Four AAA cells, 10.5 mm across and 44.5 mm long, power a toy robot from this box, which opens downward and hangs between two walls 25.2 mm apart. Two cells lie end to end in each of two rows, with a spring of 5 mm fitted length at one end and a contact pip 0.7 mm high at the other; the contacts are 0.4 mm sheet, one 21.6 mm wide across both rows and two 9.95 mm wide, each with a 3.2 mm tag that must come out at the top and be folded over the end wall, which holds the contact; the tags of the two narrow ones take the leads. The walls offer slots for support 32 mm ahead of the box's middle and 28 mm behind it, and the door, whose ribs keep the cells in from below, brings its M2 screw up 53.5 mm ahead, through a boss that ends 1.1 mm above the box's mouth and a 0.5 mm retaining washer on top of it; a reversed cell's flat end must touch no pip, and the cells must stay put in a fall of 850 mm.

The length adds up from the contents: two cells, spring and pip are 89 + 5 + 0.7 = 94.7 mm, and two contacts make it 95.5 mm inside. The box is ABS, with walls that thin from 1.4 mm at the roof to 1.1 mm at the mouth, and is 24.7 mm wide at the roof, so it fits between the frame walls with 0.25 mm a side.

Four lugs of 6 × 1.4 mm reach into the walls' slots. They carry the box without screws.

The contacts slide in from the open side behind lips, and their tags pass through slots in the roof. The lips stand 0.55 mm beyond the pips. A plus nub, at least 0.8 mm high, reaches between them, but the flat end of a cell reversed at a pip stops on the lips. A cell reversed at a spring isn't stopped: it meets its neighbour's flat end, and the other three cells charge it, so that it may leak or burst. To warn of it, a + and a − for each cell, 5 mm across, are sunk 0.3 mm into the inside of the roof, which keeps 1.1 mm behind them.

The door's screw would soon wear out a thread in ABS. A 6 mm boss ahead of the box takes a heat-set brass insert in a 3 mm hole. All walls and lips point along the mould's opening, and the lugs lie level with the roof, at the parting, so it needs no slides.

CAD program (build123d, mm):

```python
"""Battery box, as it hangs: x runs toward the tail from the box's middle, z up from 0.4 mm below its mouth."""

import math
from build123d import *

DRAFT = 1
CORE_DRAFT = 0.7  # on the walls, the rib between the cells, the boss and its bore
PLAY, FIT = 0.1, 0.15  # clearances: the least, and that between contacts and lips
FRAME_OUT = 14
BOX_WALL = 1.4
BOX_MOUTH = 0.4
CELL_L = 44.5
CONTACT_T, CONTACT_H, CONTACT_GAP, LIP = 0.4, 10, 1.4, (1.1, 1)
PIP_H = 0.7
CELL_SPRING_L = 5
CONTACT_X = CELL_L + (CELL_SPRING_L + PIP_H) / 2  # two cells lie end to end in each of two channels
BAY = (2 * (CONTACT_X + CONTACT_T), 21.9, 11)
LUGS, LUG_L = (-32, 28), 6
MARK, MARK_IN = (5, 1, 0.3), 6  # polarity marks: length, stroke and depth, and how far their middles lie from the cell's ends
TAG_W = 3.2
TAG_SLOT = (CONTACT_X - FIT, CONTACT_X - FIT + 1, TAG_W / 2 + 2 * PLAY)  # from, to and half width
DOOR_SCREW_X = -53.5
DOOR_BOSS_TOP = 1.5
INSERT_D, INSERT_L, INSERT_BOSS_D = 3, 4, 6  # heat-set insert M2, drawn at the size of its hole, without the knurl that melts into it
RETAINER_T = 0.5
INSERT_Z = DOOR_BOSS_TOP + RETAINER_T


def inset(points, by):
    """A closed outline moved inward."""
    turn = math.copysign(1, sum(a[0] * b[1] - a[1] * b[0] for a, b in zip(points, points[1:] + points[:1])))
    out = []
    for a, b, c in zip(points[-1:] + points[:-1], points, points[1:] + points[:1]):
        m, n = (Vector(p[1] - q[1], q[0] - p[0]).normalized() * turn for p, q in ((a, b), (b, c)))
        out.append(tuple(Vector(b) + (m + n) * (by / (1 + m.dot(n))))[:2])
    return out


def outline(points, z=0, plane=Plane.XY):
    with BuildSketch(plane.offset(z), mode=Mode.PRIVATE) as sketch:
        with BuildLine():
            Polyline(*points, close=True)
        make_face()
    return sketch.sketch


def rise(height, angle):
    return abs(height) * math.tan(math.radians(angle))


def drafted(points, z0, z1, draft=DRAFT, mode=Mode.ADD, plane=Plane.XY):
    """An outline at z0, drawn to z1 with draft."""
    return loft([outline(points, z0, plane), outline(inset(points, rise(z1 - z0, draft)), z1, plane)], ruled=True, mode=mode)


def turned(profile, at=(0, 0), mode=Mode.ADD):
    """A profile of (radius, z), revolved about an upright axis."""
    return revolve(outline(profile, plane=Plane((*at, 0), (1, 0, 0), (0, -1, 0))), Axis((*at, 0), (0, 0, 1)), mode=mode)


def post(at, d, root, tip, draft=CORE_DRAFT, mode=Mode.ADD):
    """A round post, or the pin that cores a hole; d is at its tip."""
    return turned([(0, root), (d / 2 + rise(tip - root, draft), root), (d / 2, tip), (0, tip)], at, mode)


def rectangle(x0, x1, y0, y1):
    return [(x0, y0), (x1, y0), (x1, y1), (x0, y1)]


BOX = tuple(size + count * BOX_WALL for size, count in zip(BAY, (2, 2, 1)))
CONTACT_W = (BAY[1] - CONTACT_GAP) / 2  # an end contact reaches from the middle rib to the side wall
TAG_Y = (CONTACT_W + CONTACT_GAP) / 2
CONTACTS = [(1, 0), (-1, -TAG_Y), (-1, TAG_Y)]  # end and middle of the bridge, the plus and the minus contact

(length, width, depth), (long, wide, high) = BAY, BOX
with BuildPart() as box:
    drafted(rectangle(-long / 2, long / 2, -wide / 2, wide / 2), high, BOX_MOUTH, CORE_DRAFT)
    drafted(rectangle(-length / 2, length / 2, -width / 2, width / 2), depth, 0, -CORE_DRAFT, Mode.SUBTRACT)
    drafted(rectangle(4 - CONTACT_X, CONTACT_X - 4, -0.55, 0.55), depth, depth - 2.5, CORE_DRAFT)
    near, far = CONTACT_X - FIT - LIP[0], CONTACT_X - FIT
    for end in (-1, 1):
        for side in (-1, 1):  # lips hold the contacts, and keep a cell reversed at a pip off it
            drafted(rectangle(end * near, end * far, side * (width / 2 - LIP[1]), side * (width / 2 + 0.8)), depth, depth - CONTACT_H, 0.5)
    rib, wing = CONTACT_GAP / 2, CONTACT_GAP / 2 + LIP[1]
    drafted([(-near, -wing), (-far, -wing), (-far, -rib), (-length / 2 - 0.8, -rib), (-length / 2 - 0.8, rib), (-far, rib), (-far, wing), (-near, wing)], depth, depth - CONTACT_H, 0.5)
    drafted(rectangle(near, far, -wing, wing), depth, depth - CONTACT_H, 0.5)  # the middle lip of the bridge
    start, stop, half = TAG_SLOT
    for end, y in CONTACTS:
        drafted(rectangle(end * start, end * stop, y - half, y + half), depth, high, 0, Mode.SUBTRACT)
    reach = FRAME_OUT - 2 * PLAY
    for x in LUGS:
        drafted(rectangle(x - LUG_L / 2, x + LUG_L / 2, -reach, reach), high, depth, 0)
    bar, stroke, sunk = MARK
    for way in (-1, 1):  # the cells in the plus contact's row point forward, the others to the tail
        for plus in (CONTACT_X - PIP_H, CONTACT_X - PIP_H - CELL_L):  # each cell's plus end
            for x, along, across in ((plus - MARK_IN, bar, stroke), (plus - MARK_IN, stroke, bar), (plus - CELL_L + MARK_IN, bar, stroke)):
                drafted(rectangle(way * x - along / 2, way * x + along / 2, way * TAG_Y - across / 2, way * TAG_Y + across / 2), depth, depth + sunk, mode=Mode.SUBTRACT)
    drafted(rectangle(DOOR_SCREW_X, 0.8 - long / 2, -0.6, 0.6), high, INSERT_Z, 0.5)
    post((DOOR_SCREW_X, 0), INSERT_BOSS_D, high, INSERT_Z)
    post((DOOR_SCREW_X, 0), INSERT_D - 0.3, INSERT_Z, high, mode=Mode.SUBTRACT)
    post((DOOR_SCREW_X, 0), INSERT_D, INSERT_Z, INSERT_Z + INSERT_L + 1, 0, Mode.SUBTRACT)

result = box.part
```
